Please design the metal end that the thumb holds on a remote's control stick. It should feel solid and not slip.

Measure from the stick's pivot, along its axis, in mm. The tip goes into a plastic dome with a blind bore of Ø3.45, from 8.6 up to the dome's surface at 12.85. The last 0.5 of the bore is a lead-in. It must hold there without glue.

Around the dome lies a fixed housing, whose outside is a sphere of radius 14.3 about the pivot. The stick tilts 25° each way, and its stop is the housing's edge meeting the tip's shank about 14 from the pivot. The shank there should be Ø3.5 and smooth. The top may stand no more than 25 from the pivot, so that the remote fits its tray.

Dry indoor use, bare thumbs. 200,000 pieces a year.

A wide head on a thin stem would waste most of a turned bar. At 200,000 a year it is cold headed from aluminium 5052-H32 wire, its grooves are rolled, and only the top is turned bright.

The tip is 12.2 mm long and ends 20.8 mm from the pivot. The stem is 3.5 mm across. Its first 3.7 mm carry 22 sharp grooves, whose crests cut into the 3.45 mm bore. The knurl therefore ends inside the dome, and the housing's edge meets smooth metal at the stop. The interference is only 0.05 mm on the diameter, so the pull-out force is to be tested.

The head is 8.9 mm across and 3.2 mm high, with 30 straight grooves for grip. A short cone joins it to the stem and starts 16.4 mm from the pivot. That leaves 2.1 mm over the housing's sphere, and because the sphere is centred on the pivot, the gap stays the same at every tilt.

The model, in CadQuery:

```python
"""Stick tip. z = 0 is the stem's end, 8.6 from the stick's pivot, and z points to the head."""

import cadquery as cq

TIP_D = 8.9
TIP_H = 12.2
TIP_HEAD = 3.2
TIP_TEETH = 30
STEM_D, STEM_KNURL, STEM_TEETH = 3.5, 3.7, 22  # the stem meets the housing's edge at full tilt; its sharp knurl cuts into the dome
TIP_PROFILE = [(STEM_D / 2 - 0.3, 0), (STEM_D / 2, 0.3), (STEM_D / 2, TIP_H - TIP_HEAD - 1.2), (TIP_D / 2, TIP_H - TIP_HEAD), (TIP_D / 2, TIP_H - 0.3), (TIP_D / 2 - 0.3, TIP_H)]
TIP_TOOTH = (0.22, 0.44)  # depth and width of the knurls' grooves


def turned(*profile):
    """A solid of revolution about z from (radius, z) corners."""
    return cq.Workplane("XZ").polyline(profile).close().revolve(360, (0, 0, 0), (0, 1, 0))


depth, width = TIP_TOOTH
tip = turned((0, 0), *TIP_PROFILE, (0, TIP_H))
for d, teeth, start, length in ((TIP_D, TIP_TEETH, TIP_H - TIP_HEAD - 0.6, TIP_HEAD + 1), (STEM_D, STEM_TEETH, 0, STEM_KNURL)):
    groove = (
        cq.Workplane("XY", origin=(0, 0, start))
        .polyline([(-depth, 0), (depth, -width), (depth, width)])
        .close()
        .extrude(length)
        .val()
    )
    grooves = cq.Workplane("XY").polarArray(d / 2, 0, 360, teeth).eachpoint(lambda loc: groove.moved(loc))
    tip = tip.cut(grooves)  # straight knurl

result = tip
```
